This gear takes the torque of a planetary reducer's shaft to an idler. Datum: the reducer shaft's shoulder, z along the shaft; mm.

- Shaft: spline DIN 5480 W40 x 2 x 18, from z 0 to 102, with an M12 thread in its end.
- Idler: 47 teeth, module 4, 20 degrees, z 15 to 75, centre distance 136.
- Far-end bearing: 60 bore, 18 wide, z 86 to 104. Its inner ring turns with the gear.
- Torque: 752 N m rated, 1,505 peak, both ways, at 57 rpm.
- The gear goes in on the reducer's shaft, through a hole of 130. The housing narrows to 87 at z 80.
- Runs in oil.
- Yearly need: 240.

A centre distance of 136 at module 4 leaves 68 - 47 = 21 teeth. The peak tooth force is 1,505 / 0.042 = 35.8 kN, which bends the root with 35,800 / (60 x 4 x 0.33) = 450 MPa. That calls for case-hardened 16MnCr5, turned, hobbed and then hardened.

The teeth run from z 13 to 77, 2 beyond the idler at each side, so small errors in position cost no contact width. Their tip diameter of 92 passes the 130 hole. The hub, 68 across, passes the 87 opening.

The bearing seat is ground to 60.015 for a tight fit. Its wall over the spline, 9.8, is the thinnest in the part.

The gear is 104 long, 2 longer than the shaft. A washer on the shaft's end therefore clamps the gear against the shoulder before it touches the shaft.

CAD program (CadQuery, mm):

```python
"""Pinion."""

from math import acos, atan2, cos, degrees, hypot, pi, radians, sin, tan
import cadquery as cq


def polar(r, angle):
    return (r * cos(radians(angle)), r * sin(radians(angle)))


def broken(outline):
    """An outline of (r, z) corners; a third number chamfers that corner by so much."""
    points = []
    for before, corner, after in zip([outline[-1], *outline], outline, [*outline[1:], outline[0]]):
        at = cq.Vector(*corner[:2])
        ways = [(cq.Vector(*other[:2]) - at).normalized() * corner[2] for other in (before, after)] if len(corner) > 2 else [cq.Vector()]
        points += [((at + way).x, (at + way).y) for way in ways]
    return points


def spur_teeth(module, teeth, backlash, z0, z1, points=5):
    """A 20 degree involute spur gear from z0 to z1, a tooth on +X."""
    pitch_r = module * teeth / 2
    base_r, root_r, tip_r = pitch_r * cos(radians(20)), pitch_r - 1.25 * module, pitch_r + module
    involute = lambda r: tan(acos(base_r / r)) - acos(base_r / r)
    half = lambda r: degrees((pi * module / 2 - backlash) / (2 * pitch_r) + involute(pitch_r) - involute(max(r, base_r)))
    foot_r, step = max(root_r, base_r), 360 / teeth
    # the hob's tip rounds the root of a small gear
    root_half = step / 2 - degrees(0.19 * module / root_r)
    round_r, round_half = root_r + 0.15 * module, step / 2 - degrees(0.43 * module / root_r)
    radii = [foot_r + (tip_r - foot_r) * (k / (points - 1)) ** 1.5 for k in range(points)]

    gear = cq.Workplane("XY", origin=(0, 0, z0)).moveTo(*polar(root_r, -root_half))
    for k in range(teeth):
        a = k * step
        rising = [polar(r, a - half(r)) for r in radii]
        falling = [polar(r, a + half(r)) for r in reversed(radii)]
        gear = (
            gear.threePointArc(polar(round_r, a - round_half), rising[0])
            .spline(rising[1:], includeCurrent=True)
            .threePointArc(polar(tip_r, a), falling[0])
            .spline(falling[1:], includeCurrent=True)
            .threePointArc(polar(round_r, a + round_half), polar(root_r, a + root_half))
            .threePointArc(polar(root_r, a + step / 2), polar(root_r, a + step - root_half))
        )
    return gear.close().extrude(z1 - z0)


MODULE = 4
PINION_TEETH = 21
BACKLASH = 0.15
PINION_BEARING = (60, 95, 18)
PINION_BEARING_Z = 116
SNUG = 0.015
PINION_SEAT_D = PINION_BEARING[0] + SNUG


def tip_d(teeth, module=MODULE):
    return module * (teeth + 2)


PINION_Z, PINION_BORE, PINION_HUB_D, PINION_FACE, PINION_L = 30, 36, 68, (13, 77), 104
SPLINE_TEETH = 18
SPLINE_ROOT_D = 35.2
SPLINE_MEAN_D = 37.8
SPLINE_HUB_D = 40.4
SPLINE_PLAY = 0.04
PINION = [(PINION_BORE / 2, 0, 1), (PINION_HUB_D / 2, 0, 1), (PINION_HUB_D / 2, PINION_FACE[0]), (tip_d(PINION_TEETH) / 2, PINION_FACE[0], 1), (tip_d(PINION_TEETH) / 2, PINION_FACE[1], 1),
          (PINION_HUB_D / 2, PINION_FACE[1]), (PINION_HUB_D / 2, PINION_BEARING_Z - PINION_Z), (PINION_SEAT_D / 2, PINION_BEARING_Z - PINION_Z), (PINION_SEAT_D / 2, PINION_L, 1), (PINION_BORE / 2, PINION_L, 1)]


def tooth_gaps(module, teeth, backlash, z0, z1):
    """The tooth gaps to take out of the blank."""
    disc = cq.Workplane("XY", origin=(0, 0, z0)).circle(tip_d(teeth, module) / 2 + 1).extrude(z1 - z0)
    return disc.cut(spur_teeth(module, teeth, backlash, z0, z1))


def spline(tip_d, play=0):
    """The section of the reducer's splined shaft, or of its hole; the 30 degree flanks are straight."""
    half = lambda d: pi * SPLINE_MEAN_D / SPLINE_TEETH / 4 + play / 2 - (d - SPLINE_MEAN_D) / 2 * tan(radians(30))
    tooth = [(d / 2, side * half(d)) for d, side in ((SPLINE_ROOT_D, -1), (tip_d, -1), (tip_d, 1), (SPLINE_ROOT_D, 1))]
    return [polar(hypot(x, y), degrees(atan2(y, x)) + 360 * k / SPLINE_TEETH) for k in range(SPLINE_TEETH) for x, y in tooth]


blank = cq.Workplane("XZ").polyline(broken(PINION)).close().revolve(360, (0, 0, 0), (0, 1, 0))
splined_hole = cq.Workplane("XY").polyline(spline(SPLINE_HUB_D, SPLINE_PLAY)).close().extrude(PINION_L)

result = blank.cut(tooth_gaps(MODULE, PINION_TEETH, BACKLASH, *PINION_FACE)).cut(splined_hole)
```
